Little finger, inner segment, for a prosthetic hand: one each, 100 a year. Datum, mm: knuckle axis; z along the finger, y backward, x across.

- Knuckle block: a 7 wide tongue on the axis; its shoulder at z -6 stops the open finger.
- Pivots at z 0 and z 36: ø2.97, 15 long between ø6 heads.
- Fingertip: 10 wide over its bushes, bends about 100° palmward. A 1.5 thick rod bends it, running inside from (y,z) (3.8,6.1) to (-5.2,39.9).
- Drive pin: ø2.5, 9 from the knuckle, 51° palmward of z, pulling wristward with up to 500 N. A knock must let the finger fold 25° ahead of it.
- Two coil springs hold the pin home, one each side: mean radius 3.3, wire 0.8, 2.8 wide, round the knuckle pivot, each with a 6 long tail along z and a 9.2 long leg that clips into a groove of the pin, ø1.5 at its floor.
- The hand's cover leaves an opening 16 wide, its edge 7.8 behind the knuckle, with corners of radius 6.

Unsealed; dust and sleeves.

A rod has to run inside, so the middle is a tube, 14 mm outside with a 10 mm bore. It is turned from 7075 bar; both ends are then milled into forks, and it is anodised.

The knuckle fork has a 7.2 mm gap and is 15 mm wide over its cheeks. The drive pin sits in a curved slot of 25° at 9 mm radius and pulls on its end. It bears on 3 mm of each cheek: 500 / (2 × 2.5 × 3) = 33 MPa. A ring groove, 1.5 wide and 2.8 deep, sinks each spring flush, and a shallow fan-shaped recess lets its leg follow the pin.

The outer fork has a 10.2 mm gap and domed cheeks. A notch on the palm side, 9.7 mm deep below the pivot, gives the bent fingertip and its rod room. The root's back is cut to 7.2 mm to pass the cover.

The model, in build123d:

```python
"""Short proximal."""

import math
from build123d import *

SHORT_PROXIMAL_L = 36
TUBE_D = 14
TUBE_BORE = 10
FORK_W, FORK_GAP, CHEEK_R, CHEEK_DOME_R = 15, 10.2, 5.5, 8.8
FORK_DEPTH, NOTCH_DEPTH = 5.8, 9.7  # below the middle pivot
NOTCH_BACK = 4.5
ROOT_D, ROOT_TOP, ROOT_CONE, ROOT_BACK, ROOT_GAP, ROOT_FLOOR = 21.6, 8, 12, 7.2, 7.2, 11.5
PIVOT_D = 3
PIN_D = 2.5
FREE = 0.03
PIN_EYE_D = PIN_D + FREE
LUG_R = 2.5
CRANK_R, CRANK_ANGLE, FOLD_AWAY = 9, 51, 25  # the drive pin pulls on the end of a slot round the knuckle, so a knock folds the finger
FOLD_R = 3.3
FOLD_WIRE = 0.8
FOLD_TAIL = 6
FOLD_LEG = 9.2
FOLD_SEAT_R, FOLD_SEAT_W, FOLD_FLOOR, FOLD_LEG_FLOOR = 3.4, 1.5, 4.7, 6.6  # the coil springs' seats in the cheeks
CLIP_D = 1.5
HEEL_Y = 3.8
HEEL_R = 1.5
CORNER_R = 2.6  # inside corners of milled outlines
CUT, KEEP = Mode.SUBTRACT, Mode.INTERSECT
X = Vector(1, 0, 0)
Z = Vector(0, 0, 1)
sin, cos = (lambda a: math.sin(math.radians(a))), (lambda a: math.cos(math.radians(a)))


def polar(r, angle):
    """(y, z) at an angle from a digit's axis toward the palm."""
    return -r * sin(angle), r * cos(angle)


CRANK = polar(CRANK_R, CRANK_ANGLE)
FOLD_END = CRANK_ANGLE + math.degrees(math.acos((FOLD_R + (CLIP_D + FOLD_WIRE) / 2) / CRANK_R))  # where the leg leaves the coil


def outline(plane, lobes):
    """A face bounded, anticlockwise, by tangents from lobe to lobe: (u, v) is a corner, (u, v, r) a circle, hollow if r < 0."""
    lobes, runs, edges = [(*c, 0)[:3] for c in lobes], [], []
    for (u, v, r), (p, q, s) in zip(lobes, lobes[1:] + lobes[:1]):
        t = math.atan2(q - v, p - u) - math.asin((s - r) / math.hypot(p - u, q - v))
        runs.append(((u + r * math.sin(t), v - r * math.cos(t)), (p + s * math.sin(t), q - s * math.cos(t)), t))
    for (u, v, r), before, after in zip(lobes, runs[-1:] + runs, runs):
        if r:
            t = before[2] + math.copysign((math.copysign(1, r) * (after[2] - before[2])) % math.tau, r) / 2
            edges.append(Edge.make_three_point_arc(before[1], (u + r * math.sin(t), v - r * math.cos(t)), after[0]))
        edges.append(Edge.make_line(after[0], after[1]))
    return plane * Face(Wire(edges))


def polygon(plane, corners):
    """A face through corners, anticlockwise; (u, v, r) is a corner filleted to r."""
    lobes = []
    for a, b, c in zip(corners[-1:] + corners, corners, corners[1:] + corners[:1]):
        if len(b) == 3 and b[2]:
            p, q = ((Vector(*e[:2]) - Vector(*b[:2])).normalized() for e in (a, c))
            centre = Vector(*b[:2]) + (p + q) * (b[2] / abs(p.cross(q).Z))
            b = (centre.X, centre.Y, math.copysign(b[2], q.cross(p).Z))
        lobes.append(b)
    return outline(plane, lobes)


def rectangle(plane, u0, u1, v0, v1, r=0):
    return polygon(plane, [(u0, v0, r), (u1, v0, r), (u1, v1, r), (u0, v1, r)])


def boss(at, along, d, length, mode=Mode.ADD):
    add(Solid.make_cylinder(d / 2, length, Plane(tuple(at), z_dir=tuple(along))), mode=mode)


def hole(at, along, d, depth):
    boss(at, along, d, depth, CUT)


def cross_hole(yz, d, width=40):
    hole((-width / 2, *yz), X, d, width)


def turned(profile):
    revolve(polygon(Plane.XZ, profile), Axis.Z)


def beside_leg(fold, out, along):
    """(y, z) beside a fold spring's leg, when the finger is folded away by an angle."""
    return tuple(a + b for a, b in zip(polar(FOLD_R + out, FOLD_END - fold), polar(along, FOLD_END - fold - 90)))


TAIL_SEAT = [(FOLD_R + (FOLD_WIRE - FOLD_SEAT_W) / 2, z) for z in (1.7, FOLD_TAIL)]
LEG_SWEEP = [beside_leg(0, -0.25, 1.6), beside_leg(FOLD_AWAY, 0.25, FOLD_LEG), beside_leg(0, -0.25, FOLD_LEG)]  # its wall keeps the spring wound up while the pin is out
length = SHORT_PROXIMAL_L

wide, floor, heel = ROOT_D / 2, length - FORK_DEPTH, (HEEL_Y, HEEL_R - CHEEK_R, HEEL_R)
with BuildPart() as part:
    turned([(0, -CHEEK_R - 1), (wide, -CHEEK_R - 1), (wide, ROOT_TOP), (TUBE_D / 2, ROOT_CONE), (TUBE_D / 2, length), (0, length)])
    with Locations(Pos(0, 0, length) * Rot(0, 0, 90)):
        Sphere(CHEEK_DOME_R)
    shoulder = floor + CORNER_R
    extrude(outline(Plane.YZ, [(0, 0, CHEEK_R), heel, (HEEL_Y + HEEL_R + 10, -2, -10), (ROOT_BACK + 1, ROOT_CONE - 2), (wide, floor), (CHEEK_R + CORNER_R, shoulder, -CORNER_R), (0, length, CHEEK_R),
                               (-CHEEK_R - CORNER_R, shoulder, -CORNER_R), (CRANK[0] - LUG_R, floor), (*CRANK, LUG_R)]), amount=FORK_W / 2, both=True, mode=KEEP)
    for side in (1, -1):  # the root's back is rounded to pass the cover
        corner = [(FORK_W / 2, 0), (wide, 0), (wide, wide), (0, wide), (0, ROOT_BACK), (FORK_W / 2, ROOT_BACK, CHEEK_R)]
        extrude(polygon(Plane((0, 0, 0), x_dir=X * side, z_dir=Z * side), corner), amount=ROOT_CONE + 0.5, both=True, mode=CUT)
    hole((0, 0, ROOT_FLOOR - 0.5), Z, TUBE_BORE, length)
    extrude(rectangle(Plane.YZ, -wide, wide, -wide, ROOT_FLOOR), amount=ROOT_GAP / 2, both=True, mode=CUT)
    extrude(rectangle(Plane.YZ, -wide, wide, floor, length + wide), amount=FORK_GAP / 2, both=True, mode=CUT)
    extrude(rectangle(Plane.XY.offset(length - NOTCH_DEPTH), -FORK_GAP / 2, FORK_GAP / 2, -wide - CORNER_R, NOTCH_BACK, CORNER_R), amount=wide, mode=CUT)
    for z in (0, length):
        cross_hole((0, z), PIVOT_D)
    with BuildSketch(Plane.YZ):
        with BuildLine():
            slot = CenterArc((0, 0), CRANK_R, 90 + CRANK_ANGLE, -FOLD_AWAY)
        SlotArc(slot, PIN_EYE_D)
    extrude(amount=wide, both=True, mode=CUT)
    for side in (1, -1):
        seat, sweep_floor, r = Plane.YZ.offset(side * FOLD_FLOOR), Plane.YZ.offset(side * FOLD_LEG_FLOOR), FOLD_SEAT_W / 2
        with BuildSketch(seat):
            Circle(FOLD_SEAT_R + r)
            Circle(FOLD_SEAT_R - r, mode=CUT)
        extrude(amount=side * wide, mode=CUT)
        for plane, corners in ((seat, TAIL_SEAT), (sweep_floor, LEG_SWEEP)):
            extrude(outline(plane, [(*c, r) for c in corners]), amount=side * wide, mode=CUT)

result = part.part
```
